Job: hold the lower end of a suspension spring on a robot's swinging arm, and take the blow of a rubber stop at the end of travel.

- Arm: flat top, 26 mm wide, with an 8 mm hole that opens into the wheel axle's bore 7.5 mm down. The hole's centre is the datum. It lies 7 mm from the arm's inner edge and 19 mm from the outer one.
- Spring: 38 mm outside, 2.5 mm wire, upright over the datum; 31 to 77 N.
- Rubber stop: 15 mm across, meets the part about 7 mm ahead of the datum when the arm has tilted 10 degrees; allow 500 N.
- A brake housing stands 20.5 mm from the datum on the outer side.
- The part is fitted once and must stay put when the spring is out.

Two go into each robot, 400 a year.

Everything here is round about one axis, so the seat is turned in one piece from 6061-T6 bar.

A pin 8.04 mm across and 6 mm long presses into the 8 mm hole and stops 1.5 mm short of the axle. The 0.04 mm of interference holds the seat when the spring is out, with no screw in the way of the rubber stop. The pin's end has a 0.5 mm chamfer to start it.

The flange is 38 mm across, as wide as the spring, and passes the brake with 1.5 mm to spare. The spring's bore is 33 mm. A 32.5 mm spigot, 4 mm high, centres it with 0.25 mm of play all round, and a 1 mm chamfer leads the coil on.

The flange overhangs the arm's inner edge by 12 mm. It is only 2 mm thick, but flange and spigot together make 6 mm, and the rubber stop lands on that thick part, close to its front edge.

The part in build123d (millimetres):

```python
"""Spring seat."""

from build123d import *

SPRING_D = 38
SEAT_D, SEAT_T, SPIGOT_D, SPIGOT_H, SEAT_PIN_D, SEAT_PIN_L, SEAT_PRESS = SPRING_D, 2, 32.5, 4, 8, 6, 0.04


def outline(corners, plane=Plane.XY):
    """A sketch through corners (u, v) or (u, v, radius)."""
    with BuildSketch(plane) as sketch:
        with BuildLine():
            Polyline(*[c[:2] for c in corners], close=True)
        make_face()
        for u, v, *radius in corners:
            if radius:
                fillet(sketch.vertices().sort_by_distance((u, v, 0))[0], radius[0])
    return sketch.sketch


def turn(profile, mode=Mode.ADD):
    """Revolves corners (r, z) about z."""
    revolve(outline(profile, Plane.XZ), Axis.Z, mode=mode)


pin, top = (SEAT_PIN_D + SEAT_PRESS) / 2, SEAT_T + SPIGOT_H
with BuildPart() as seat:
    turn([(0, -SEAT_PIN_L), (pin - 0.5, -SEAT_PIN_L), (pin, 0.5 - SEAT_PIN_L), (pin, 0), (SEAT_D / 2, 0), (SEAT_D / 2, SEAT_T), (SPIGOT_D / 2, SEAT_T), (SPIGOT_D / 2, top - 1), (SPIGOT_D / 2 - 1, top), (0, top)])

result = seat.part
```
